This upright board divides a bench scanner's cabinet into measuring chamber and lamp compartment. 60 a year; dusty laboratory air.

Datum: y from the turntable axis to the rear, z from the bench. It fills y −231 to 271, z 27 to 631.

- Chamber side, neighbours' 6 mm dowels (y/z): floor −170, 20, 210 / 142.5; rear wall 263.5 / 80, 330, 570; plinth front −223.5 / 55, 120; fascia 179.5 / 604, 622.
- Compartment side: front board's dowels −223.5 / 180, 380, 580.
- Bottom board: screws at y −150, 5, 160; dowels at y −75, 85.
- Rear tray's screws: z 110, 290, 540. Top trim's screws: y 186, 250.
- A 135 mm projector tube passes at y 152, z 509. It floats on dampers and needs 3 mm all round.
- Seven leads of up to 4.5 mm pass at y 205, z 55; one of 4 mm at y 246, z 450.

The board closes a box and carries no optics, so 15 mm MDF is enough. It is routed from both faces, drilled in a jig at the edges and lacquered all round against damp.

The two dowel holes in the bottom edge are 15 mm deep. Those in the faces are 11 mm deep, which leaves 4 mm of board behind them. Two such holes from opposite faces would meet. Along the front edge, where both sides have dowels, they are therefore staggered; the closest are 60 mm apart in height.

The tube gets a 144 mm hole: 4.5 mm of air all round, so the cabinet can be bumped without touching the projector. The seven leads share a 32 mm hole, and the single lead has its own of 6 mm.

Edge screws get pilot holes, 2.5 mm for tray and trim and 2.8 mm for the bottom, so that they don't split the board. A groove 3 mm wide and 2 mm deep runs along the chamber face at z 599.

The model, in CadQuery:

```python
"""Partition."""

from math import radians, tan
import cadquery as cq


def tand(angle):
    return tan(radians(angle))


BOARD = 15
FOOT_H = 12
WALL_FOOT = FOOT_H + BOARD
FLOOR_Z = 150  # height of the plinth
TOP_Z = 631
FRONT_Y, REAR_Y = -231, 256
BACK_Y = REAR_Y + BOARD
FASCIA_Y = 172
FASCIA_H = 36
GROOVE_W, GROOVE_DEEP, GROOVE_Z = 3, 2, 599
DOWEL_D, DOWEL_L, DOWEL_IN_FACE = 6, 25, 11
FLOOR_DOWELS = [(y, FLOOR_Z - BOARD / 2) for y in (-170, 20, 210)]
REAR_DOWELS = [(REAR_Y + BOARD / 2, z) for z in (80, 330, 570)]
PLINTH_DOWELS = [(FRONT_Y + BOARD / 2, z) for z in (55, 120)]
FASCIA_DOWELS = [(FASCIA_Y + BOARD / 2, TOP_Z - FASCIA_H / 2 + dz) for dz in (-9, 9)]
BAY_DOWELS = [(FRONT_Y + BOARD / 2, z) for z in (180, 380, 580)]
CHAMBER_DOWELS = FLOOR_DOWELS + REAR_DOWELS + PLINTH_DOWELS + FASCIA_DOWELS
BOTTOM_SCREW_Y, BOTTOM_DOWEL_Y = (-150, 5, 160), (-75, 85)
EDGE_TRIM_SCREW_Y = (186, 250)
HARNESS_HOLE, HARNESS_Y, HARNESS_Z = 32, 205, 55
FAN_LEAD_Y, FAN_LEAD_Z = 246, 450
TRAY_SCREW_Z = (110, 290, 540)  # clear of the rear wall's dowels
BEAM_Y = 152
BEAM_Z = 509
WALL_HOLE = 144


def pointed(d, depth):
    """A blind hole that ends in a twist drill's point."""
    return (
        cq.Workplane("XZ")
        .polyline([(0, 0), (d / 2, 0), (d / 2, depth), (0, depth + d / 2 / tand(59))])
        .close()
        .revolve(360, (0, 0), (0, 1))
        .val()
    )


# workplanes on the edges of the board, each with its normal into the wood
bottom = cq.Workplane("XY", origin=(BOARD / 2, 0, WALL_FOOT))
back = cq.Workplane("XZ", origin=(BOARD / 2, BACK_Y, 0))
top = cq.Workplane("YX", origin=(BOARD / 2, 0, TOP_Z))
chamber_face = cq.Workplane("YZ", origin=(BOARD, 0, 0))
bay_face = cq.Workplane("YZ")

wall = (
    cq.Workplane("XY")
    .box(BOARD, BACK_Y - FRONT_Y, TOP_Z - WALL_FOOT, centered=False)
    .translate((0, FRONT_Y, WALL_FOOT))
    .cut(bottom.pushPoints([(0, y) for y in BOTTOM_SCREW_Y]).eachpoint(pointed(2.8, 27), True))
    .cut(
        bottom.pushPoints([(0, y) for y in BOTTOM_DOWEL_Y])
        .eachpoint(pointed(DOWEL_D, DOWEL_L - DOWEL_IN_FACE + 1), True)
    )
    .cut(chamber_face.pushPoints(CHAMBER_DOWELS).circle(DOWEL_D / 2).extrude(-DOWEL_IN_FACE))
    .cut(bay_face.pushPoints(BAY_DOWELS).circle(DOWEL_D / 2).extrude(DOWEL_IN_FACE))
)

for d, y, z in ((WALL_HOLE, BEAM_Y, BEAM_Z), (HARNESS_HOLE, HARNESS_Y, HARNESS_Z), (DOWEL_D, FAN_LEAD_Y, FAN_LEAD_Z)):
    wall = wall.cut(bay_face.pushPoints([(y, z)]).circle(d / 2).extrude(BOARD))

wall = (
    wall.cut(
        chamber_face.pushPoints([((FASCIA_Y + FRONT_Y + BOARD) / 2, GROOVE_Z)])
        .slot2D(FASCIA_Y - FRONT_Y - BOARD, GROOVE_W)
        .extrude(-GROOVE_DEEP)
    )
    .cut(back.pushPoints([(0, z) for z in TRAY_SCREW_Z]).eachpoint(pointed(2.5, 17), True))
    .cut(top.pushPoints([(y, 0) for y in EDGE_TRIM_SCREW_Y]).eachpoint(pointed(2.5, 17), True))
)

result = wall
```
